A prosthetic finger curls its tip through one rigid link, loaded in tension. Please design that link.

From the knuckle axis (x toward the fingertip, z toward the finger's back, mm), it turns on 2.95 mm acetal pins at (2.9, 8.6) in the base and (74.1, −13.5) in the fingertip. Both sit in slots 4.6 wide, with room for a radius of 2.7 round the pin.

Between them it runs through a passage in the finger's shell, 5.2 wide. With the finger straight, the passage's floor is at z = 8.5 from x = 21 to 27, a ring's lug rises to 5.1 at x = 37, and the roof falls in an arch from 15.6 at x = 23, by 14.9 at x = 33 and 12.3 at x = 43, to 7.4 at x = 52. During the bend the link slides 10 mm toward the wrist and tilts 5°.

Each grip pulls it with up to 85 N, some 300 times a day; a knock may reach 130 N. It meets sweat, and must stay light. 100 a year, with lengths that change from wearer to wearer.

The passage forces the bar to arch, up to 12.6 mm off the line between its pins, so bending governs. With a section of 4 by 4.4 mm, stress is 1/17.6 + 12.6/12.9 = 1.03 MPa per newton: about 87 MPa in a hard grip and 134 in a knock. No ordinary printed plastic lasts at that. Aluminium 6061-T6 yields at 276 MPa and weighs a third of steel.

The whole shape is flat, so it is cut by laser from 4 mm sheet, which leaves 0.3 a side in the slots. A new wearer needs only a new file.

Large radii, 35 and 20 mm, shape the arch, and 2 mm blends lead into the eyes. The eyes have a radius of 2.4, which leaves 0.9 of wall round the bore and 0.3 to the slots. The bores are reamed to 3 mm, 0.05 over the pins, and chamfered 0.2, then the bar is tumbled and anodised, so that no edge cuts the acetal pins and sweat doesn't mark it.

CAD program (FreeCAD, mm):

```python
"""Bar."""

import math
import FreeCAD as App
import Part
from FreeCAD import Vector

BAR_EYE = 2.4
EYE_LEAD_IN = 0.2
BORE = 3  # diameter of the bore, 0.05 over the pin's
PIN_A = (2.9, 8.6)  # base and bar
PIN_F = (74.1, -13.5)  # tip and bar
BAR_THICK, BAR_BLEND = 4, 2  # the same sheet, whatever the finger's size
BAR_TOP = [(PIN_A[0], 10.2), (29.5, 16.1, 35), (48.4, 10, 20), (68.5, -12.2, 4), (PIN_F[0], -12.1)]  # x, z, and a corner's radius
BAR_BOTTOM = [(PIN_A[0], 6.9), (28, 10.8, 35), (45.7, 6.7, 20), (67.8, -15, 7), (PIN_F[0], -15.1)]


def spot(point, y=-BAR_THICK / 2):
    return Vector(point[0], y, point[1])


def corner_arc(before, corner, after, radius):
    """Three points of the arc that rounds a corner."""
    back = (before - corner).normalize()
    ahead = (after - corner).normalize()
    half = back.getAngle(ahead) / 2
    inward = (back + ahead).normalize()
    reach = radius / math.tan(half)
    middle = corner + inward * (radius / math.sin(half) - radius)
    return [corner + back * reach, middle, corner + ahead * reach]


def eye_blend(eye, end, corner):
    """Three points of the arc from an eye to the straight edge that runs from end to corner."""
    along = (corner - end).normalize()
    outward = end - eye - along * (end - eye).dot(along)
    rise = outward.Length + BAR_BLEND
    outward.normalize()
    reach = BAR_EYE + BAR_BLEND
    centre = eye + outward * rise + along * math.sqrt(reach**2 - rise**2)
    from_eye = (centre - eye).normalize()
    middle = (outward + from_eye).normalize()
    return [centre - from_eye * BAR_BLEND, centre - middle * BAR_BLEND, centre - outward * BAR_BLEND]


def side_arcs(corners):
    """The arcs along one side of the bar, from eye A to eye F."""
    points = [spot(corner) for corner in corners]
    arcs = [eye_blend(spot(PIN_A), points[0], points[1])]
    for i in range(1, len(points) - 1):
        arcs.append(corner_arc(points[i - 1], points[i], points[i + 1], corners[i][2]))
    arcs.append(eye_blend(spot(PIN_F), points[-1], points[-2])[::-1])
    return arcs


def bar_outline():
    bottom = side_arcs(BAR_BOTTOM)
    top = [arc[::-1] for arc in side_arcs(BAR_TOP)[::-1]]
    end_a = spot(PIN_A) - Vector(BAR_EYE, 0, 0)
    end_f = spot(PIN_F) + Vector(BAR_EYE, 0, 0)
    edges = []
    for arcs, end, other in ((bottom, end_f, top), (top, end_a, bottom)):
        for arc, following in zip(arcs, arcs[1:]):
            edges.append(Part.Arc(*arc).toShape())
            edges.append(Part.makeLine(arc[2], following[0]))
        edges.append(Part.Arc(*arcs[-1]).toShape())
        edges.append(Part.Arc(arcs[-1][2], end, other[0][0]).toShape())
    return Part.Face(Part.Wire(edges))


def bar_blank(thick):
    return bar_outline().extrude(Vector(0, thick, 0))


part = bar_blank(BAR_THICK)
for pin in (PIN_A, PIN_F):
    part = part.cut(Part.makeCylinder(BORE / 2, 20, spot(pin, -10), Vector(0, 1, 0)))
part = part.Solids[0]

rims = [edge for edge in part.Edges if isinstance(edge.Curve, Part.Circle) and math.isclose(edge.Curve.Radius, BORE / 2)]
result = part.makeChamfer(EYE_LEAD_IN, rims)
Part.show(result)
```
